At the end of each drone arm this part joins the motor to a 30 mm carbon tube and houses the speed controller; the datum is where the upright rotor axis crosses the tube's axis. The motor's base is 78 mm across, with four M4 threads on a 40 mm circle at 45° to the arm, and a 15 mm screw head turns under its centre; its bell, 92 mm across, turns from 8 mm above the base's underside upward; its plug, 21 x 8 mm in section, must pass down to a controller of 48 x 30 x 9 mm, which lies on a flat cover below. The lined tube ends 49 mm from the datum, with an M3 thread on top at 59 mm, and is gripped from below by a half clamp with M3 threads at 60 and 78 mm, 19.5 mm either side. The rotor pulls up with 90 N and twists with 3.4 N m, outdoors; 240 are needed a year.

The rotor's pull wants to tear the clamp open. About the middle of its screws it makes 90 x 69 = 6.2 N m, which over rows 18 mm apart puts about 195 N on each of the outer two M3 screws. That is light for steel in aluminium, so I mill the pod from 6061 plate and spend the effort on weight.

It is an 80 mm drum, just wider than the motor's base, with a 2 mm deck and 1.6 mm walls. A 47 mm neck leads to the upper half of the tube's clamp, which starts 47 mm from the rotor's axis: its top stands 2 mm higher than the bell's lower rim, and clears the bell by 1 mm. A screw from above enters the tube's lining, so the pod can't turn on the arm.

The deck has an 18 mm eye for the turning screw head, three 12 mm holes and a 24 x 10 mm slot for the plug. The three holes only save weight, since the motor's base covers them and no air gets through. Three bosses inside take the cover's screws. The tube's seat is cut first, while the block is still stiff.

CAD program (build123d, mm):

```python
"""Motor pod."""

import math
from functools import cache
from build123d import *

CLEAR = {3: 3.4, 4: 4.5, 5: 5.5}  # ISO 273 medium
M3_BORE = 6.2  # counterbore
PILLAR_THREAD = 10
END_CHAMFER = 0.5
SPOT_D, SPOT_DEPTH = 6.5, 0.5
TUBE_D = 30
TUBE_PLAY = 0.1
TUBE_SHORT = 49
CROSS_IN = 10
POD_D, POD_LOW, POD_TOP, POD_DECK, POD_WALL, POD_CHEEK = 80, -12, 7, 2, 1.6, 6
POD_NECK_X, POD_NECK_W, POD_CHANNEL_W = -47, 47, 26
SLEEVE_END, SLEEVE_D, SLEEVE_HALF, SLEEVE_LIP, SPLIT = -88, 34, 23.5, 4, 0.5
SLEEVE_SCREWS = [(x, y) for x in (-78, -60) for y in (-19.5, 19.5)]
SLEEVE_SEAT = 5
COVER_SCREW_R = 35.5
COVER_BOSS_R = 4.5
POD_VENT_R, POD_VENT_D, POD_EYE_D = 23, 12, 18
MOTOR_PLUG_SLOT = (24, 10)
MOTOR_PCD = 40
DOWN = (0, 0, -1)
RIGHT = (1, 0, 0)
LEFT = (-1, 0, 0)
STAND = (Align.CENTER, Align.CENTER, Align.MIN)
SIDES = (1, -1)


def swung(x, y, angle):
    """A point turned about the origin."""
    c, s = math.cos(math.radians(angle)), math.sin(math.radians(angle))
    return x * c - y * s, x * s + y * c


def tangent(x, y, radius, side):
    """Where a line from the point touches the circle about the origin."""
    return swung(radius, 0, math.degrees(math.atan2(y, x) + side * math.acos(radius / math.hypot(x, y))))


def corners(sketch, *points):
    """The vertices of a sketch that lie nearest to the points."""
    return [sketch.vertices().sort_by_distance((*p, 0))[0] for p in points]


def facing(origin, z, x=None):
    """The place whose z axis points along z."""
    return Plane(origin=origin, z_dir=z, x_dir=x).location


def sleeve_half():
    """One half of the pod's tube clamp, seen along the arm."""
    flank = tangent(SLEEVE_HALF, SLEEVE_LIP, SLEEVE_D / 2, 1)
    with BuildSketch() as half:
        with BuildLine():
            ThreePointArc(flank, (0, SLEEVE_D / 2), (-flank[0], flank[1]))
            Polyline((-flank[0], flank[1]), (-SLEEVE_HALF, SLEEVE_LIP), (-SLEEVE_HALF, SPLIT), (SLEEVE_HALF, SPLIT), (SLEEVE_HALF, SLEEVE_LIP), flank)
        make_face()
    return half.sketch


def pod_plan():
    with BuildSketch() as plan:
        Circle(POD_D / 2)
        Rectangle(-POD_NECK_X, POD_NECK_W, align=(Align.MAX, Align.CENTER))
        fillet(corners(plan, *[(-POD_D / 2 + 5, side * POD_NECK_W / 2) for side in SIDES]), 8)
    return plan.sketch


def pod_room():
    """The room under the deck, with the cover's three bosses and the way to the tube."""
    room_r, bosses = POD_D / 2 - POD_WALL, [swung(COVER_SCREW_R, 0, 120 * k) for k in range(3)]
    with BuildSketch() as room:
        Circle(room_r)
        with Locations(*bosses):
            Circle(COVER_BOSS_R, mode=Mode.SUBTRACT)
        fillet([v for v in room.vertices() if min(math.dist((v.X, v.Y), at) for at in bosses) < COVER_BOSS_R + 0.1 and abs(math.hypot(v.X, v.Y) - room_r) < 0.01], 3.5)
        RectangleRounded(-POD_NECK_X - POD_CHEEK, POD_NECK_W - 2 * POD_WALL, 3.5, align=(Align.MAX, Align.CENTER))
        RectangleRounded(TUBE_SHORT + 6, POD_CHANNEL_W, 3.5, align=(Align.MAX, Align.CENTER))
    return room.sketch


@cache
def make_motor_pod():
    """About the motor's axis and the arm's."""
    with BuildPart() as pod:
        extrude(Plane.XY.offset(POD_LOW) * pod_plan(), amount=POD_TOP - POD_LOW)
        extrude(Plane.YZ.offset(SLEEVE_END) * sleeve_half(), amount=POD_NECK_X - SLEEVE_END, dir=RIGHT)
        with Locations(facing((SLEEVE_END, 0, 0), LEFT)):
            CounterSinkHole((TUBE_D + TUBE_PLAY) / 2, (TUBE_D + TUBE_PLAY) / 2 + END_CHAMFER, -TUBE_SHORT - SLEEVE_END, 90)
        extrude(Plane.XY.offset(POD_LOW) * pod_room(), amount=POD_TOP - POD_DECK - POD_LOW, mode=Mode.SUBTRACT)
        with Locations((0, 0, POD_TOP)):
            Hole(POD_EYE_D / 2, POD_DECK)
            with PolarLocations(POD_VENT_R, 3, 0, 270):
                Hole(POD_VENT_D / 2, POD_DECK)
            with PolarLocations(MOTOR_PCD / 2, 4, 45):
                Hole(CLEAR[4] / 2, POD_DECK)
        with BuildSketch(Plane.XY.offset(POD_TOP)):
            with Locations((0, -POD_VENT_R)):
                RectangleRounded(*MOTOR_PLUG_SLOT, 3.5)  # passes the motor's plug
        extrude(amount=-POD_DECK, mode=Mode.SUBTRACT)
        with Locations(*[facing((*swung(COVER_SCREW_R, 0, 120 * k), POD_LOW), DOWN) for k in range(3)]):
            Hole(1.5, PILLAR_THREAD)
        with Locations(*[(x, y, SLEEVE_SEAT) for x, y in SLEEVE_SCREWS]):
            Cylinder(M3_BORE / 2, SLEEVE_D, align=STAND, mode=Mode.SUBTRACT)
            Hole(CLEAR[3] / 2, SLEEVE_SEAT)
        with Locations((-TUBE_SHORT - CROSS_IN, 0, SLEEVE_D / 2)):
            CounterBoreHole(CLEAR[3] / 2, SPOT_D / 2, SPOT_DEPTH, depth=SLEEVE_D / 2)
    return pod.part


result = make_motor_pod()
```
